- Purpose: ballast in the two rear corners of a forklift, to keep its drive wheel loaded; at least 140 kg in all.
- Fitters place it by hand, so no piece may exceed 25 kg.
- Datum: steering axis and deck top; y rearward, mm. One corner is described; the opposite one mirrors it.
- Fixing: two upright M16 rods at (215, 185) and (290, 105), 426 high, with a washer and lock nut on top.
- Hood inside: x = 343, y = 238, corner radius 148.
- Slewing ring: radius 172 about the axis.
- Tiller support: up to y = 50.
- Hood tabs, up to 30 high: x 328 to 343, y 30 to 60; and x 135 to 165, y 223 to 238.
- Steering servo plate: up to x = 110.
- Dry indoor use; braking and floor joints shake it.
- Eight per truck are foreseen, 1,200 a year.

The 25 kg limit sets the thickness. The free corner allows about 24,900 mm² of plate, so 100 mm of steel weighs 19.5 kg, while 150 mm would weigh 29 kg. Four layers a side give 156 kg and stand 400 mm high, which leaves the rods 26 mm for washer and nut. These take about 23 mm, but plate this thick may come 2 mm over size, and four such plates leave only 18 mm: the nut's locking ring would then barely reach the thread, on a stack that is shaken. So the rods must stand 436 high, 10 mm more, which is asked of their designer; four such plates then leave 28 mm.

Flame-cut S235 plate needs no mould and is denser than cast iron. The outline follows the room: 8 mm inside the hood, with a 140 mm corner radius. One bevel passes the slewing ring with almost 11 mm to spare, and another clears the rear hood tab by 4 mm. The front edge at y = 68 stays behind the tiller support and the side tab.

Two 17.5 mm holes, drilled in a jig, drop over the rods and stop the plate turning. Both faces are alike, so the same plate turned over fits the opposite corner. The rods keep a plate level, so fingers under it would be trapped as it lands, and once stacked it can't be gripped from below. Each face therefore has an M12 thread at (233, 141), the plate's centre of mass, 25 mm deep, for an eye bolt and strap that come off before the next plate goes on. The strap is 400 mm long, which keeps the hand above the rods: they stand 336 mm out of the first plate. Powder coat keeps rust off; the threads are plugged for it.

The model, in OpenSCAD:

```openscad
// Counterweight.

$fn = 96;

HOOD_X = 345;
HOOD_TAIL = 240;
HOOD_R = 150;
WEIGHT_T = 100;
WEIGHT_RODS = [[215, 185], [290, 105]];
EYE_AT = [[233, 141]];
EYE_HOLES = [[12, 25], [10.2, 31]];  // M12 for an eye bolt, at the centre of mass: thread and core hole, with their depths
CLEAR_M16 = 17.5;
eps = 0.01;

side = HOOD_X - 10;
tail = HOOD_TAIL - 10;

function xy(c) = [c[0], c[1]];
function unit(v) = v / norm(v);

// Arc that rounds corner p, between the directions of travel u (in) and v (out).
function corner_arc(p, u, v, r) =
    let (
        turn = acos(u * v),
        centre = p + (v - u) * r / sin(turn),
        first = atan2(u[1], u[0]) - 90,
        steps = ceil($fn * turn / 360)
    )
    [for (i = [0 : steps])
        let (a = first + turn * i / steps)
        centre + r * [cos(a), sin(a)]];

// A convex polygon, counterclockwise; the third number at a corner is its radius.
module outline(corners) {
    n = len(corners);
    polygon([
        for (i = [0 : n - 1])
            let (
                p = xy(corners[i]),
                before = xy(corners[(i + n - 1) % n]),
                after = xy(corners[(i + 1) % n])
            )
            each corner_arc(p, unit(p - before), unit(after - p), corners[i][2])
    ]);
}

module holes(centres, d, start, end) {
    for (c = centres)
        translate([c[0], c[1], start])
            cylinder(d = d, h = end - start);
}

difference() {
    linear_extrude(height = WEIGHT_T)
        outline([
            [145, 112, 10], [174, 68, 10], [side, 68, 10],
            [side, tail, HOOD_R - 10], [178, tail, 10], [145, 197, 10]
        ], $fn = 360);

    holes(WEIGHT_RODS, CLEAR_M16, -eps, WEIGHT_T + eps);

    for (hole = EYE_HOLES) {  // in both faces, as the plate is turned over for the opposite corner
        d = hole[0];
        deep = hole[1];
        holes(EYE_AT, d, -eps, deep);
        holes(EYE_AT, d, WEIGHT_T - deep, WEIGHT_T + eps);
    }
}
```
